- Job: tie together the lower corners of two upright plates that carry a 200 N m actuator's drum.
- Plates: 6 mm thick, inner faces 138 mm apart. At each end an M6 × 25 screw comes through a 6.6 mm hole, after a 1.6 washer, a 5 mm foot and the plate.
- Load: a holding-down bolt sits 23 mm outside each plate and sees an estimated 2.4 kN of uplift at most. This tries to fold the corner with up to 55 N m.
- Room: the drum's surface is 39 mm from the bar's axis.
- Surroundings: dry indoor air, warm from the motor.
- Quantity: 600 a year.

The bar has to set the plates' distance and stiffen their corners. A plain round spacer does both, so I take 16 mm bar in 6061-T6, face it to 138 mm and tap both ends on the lathe. It is anodised.

If one bar took the whole 55 N m, the stress at the tapped section would be 55,000 / 394 mm³ = 140 MPa. That is well below the alloy's yield of about 275 MPa.

The screw reaches 25 − 12.6 = 12.4 mm into the bar, about two diameters, which suits a thread in aluminium. The full thread is 15 mm deep, so the screw clamps before it runs out of thread. Chamfers of 0.5 mm break the end edges.

CAD program (FreeCAD, mm):

```python
"""Cross bar."""

import math
import FreeCAD as App
import Part
from FreeCAD import Vector

PITCH = {2.5: 0.45, 3: 0.5, 4: 0.7, 5: 0.8, 6: 1, 8: 1.25, 10: 1.5, 12: 1.75}
TAP_DRILL = {3: 2.5, 4: 3.3, 5: 4.2, 6: 5, 8: 6.8, 10: 8.5, 12: 10.2}
EDGE = 0.5  # lead-in chamfers and broken edges
DRUM_END = 69
BAR_D = 16
BAR_THREAD = 15


def holes(shape, places, d, start, end):
    """Holes along z, between two levels."""
    for x, y in places:
        shape = shape.cut(Part.makeCylinder(d / 2, abs(end - start), Vector(x, y, min(start, end))))
    return shape


def drill_depth(size, thread):
    return thread + 3 * PITCH[size]


def tapped(shape, places, size, face, thread):
    """Blind tapped holes from a face; a negative thread runs toward -z."""
    shape = holes(shape, places, size, face, face + thread)
    return holes(shape, places, TAP_DRILL[size], face, face + math.copysign(drill_depth(size, abs(thread)), thread))


bar = Part.makeCylinder(BAR_D / 2, 2 * DRUM_END, Vector(0, 0, -DRUM_END))
bar = bar.makeChamfer(EDGE, [e for e in bar.Edges if isinstance(e.Curve, Part.Circle)])
bar = tapped(bar, [(0, 0)], 6, -DRUM_END, BAR_THREAD)
bar = tapped(bar, [(0, 0)], 6, DRUM_END, -BAR_THREAD)

result = bar
Part.show(result)
```
